The condenser of a small chiller gives 950 W to air that a fan pushes through it. We need the finned block round its tubes.

In mm from the block's centre: x across, y along the air, z up.

- Sixteen copper passes run along x. Eight lie at y = -11, from z = 95.25 down to -82.55; eight at y = +11, from z = 82.55 down to -95.25; the pitch in each row is 25.4.
- The tubes are slid in at 7.94 outside diameter, then expanded to 8.15. They must grip for good heat transfer.
- End plates leave 208.4 for the block along x.
- Foam strips above and below have their faces at z = +102.8 and -102.9. The block should press about 2 into each, so that no air passes round it.
- Room along y: -25 to +40.
- There is no air filter; dust is blown out with compressed air.
- 1,500 a year.

Air takes up heat poorly, so 950 W needs far more surface than the bare tubes have.

The block is a stack of 83 aluminium fins, 44 × 210 mm and 0.15 mm thick. Less the tube holes, each side has 8,416 mm², so the pack offers 2 × 83 × 8,416 = 1.4 m², or about 680 W/m². Whether that suffices in a hot room is to be tested. Aluminium 1050 conducts well and is soft enough to draw collars from; stamping forms fin, holes and collars together. Only the last fin has plain holes, as modelled: with collars on all 83, the stack would be 83 × 2.54 = 210.8 mm long, and the end plates leave 208.4.

The collars do two jobs. They space the fins at 2.54 mm, and they give each tube a sleeve to press on instead of a 0.15 mm edge. Their bore is 8.1 mm: tubes of 7.94 mm slide in, and expansion to 8.15 mm makes them tight.

The 2.4 mm gaps let dust be blown through. At 210 mm high, the fins press 2.1 to 2.2 mm into the foam strips.

The model, in FreeCAD:

```python
"""Fin pack.

Here x runs along the air and y up, both from the block's centre (the brief's y and z).
z runs across (the brief's x), from the first fin's outer face at the brief's x = -104.2.
"""

import FreeCAD as App
import Part
from FreeCAD import Vector
from math import cos, radians

LEFT, RIGHT = -1, 1
FINS, FIN, FIN_PITCH, FIN_X, FIN_Y, FIN_Z, FIN_SIZE = 83, 0.15, 2.54, -97, 342, 156, (44, 210)
FIN_HOLE = 8.1
TUBE_PITCH = 25.4
PASSES = 16
PACK = {LEFT: FIN_X, RIGHT: FIN_X + (FINS - 1) * FIN_PITCH + FIN}
TUBES = [(FIN_Y - (-1) ** k * TUBE_PITCH * cos(radians(30)) / 2, FIN_Z + ((PASSES - 1) / 2 - k) * TUBE_PITCH / 2) for k in range(PASSES)]

length = PACK[RIGHT] - PACK[LEFT]
centres = [Vector(y - FIN_Y, z - FIN_Z, 0) for y, z in TUBES]

width, height = FIN_SIZE
fins = [Part.makeBox(width, height, FIN, Vector(-width / 2, -height / 2, k * FIN_PITCH)) for k in range(FINS)]
collars = [Part.makeCylinder(FIN_HOLE / 2 + FIN, length, c) for c in centres]
holes = [Part.makeCylinder(FIN_HOLE / 2, length, c) for c in centres]

pack = fins[0].multiFuse(fins[1:] + collars)
pack = pack.cut(holes).removeSplitter()

result = pack
Part.show(result)
```
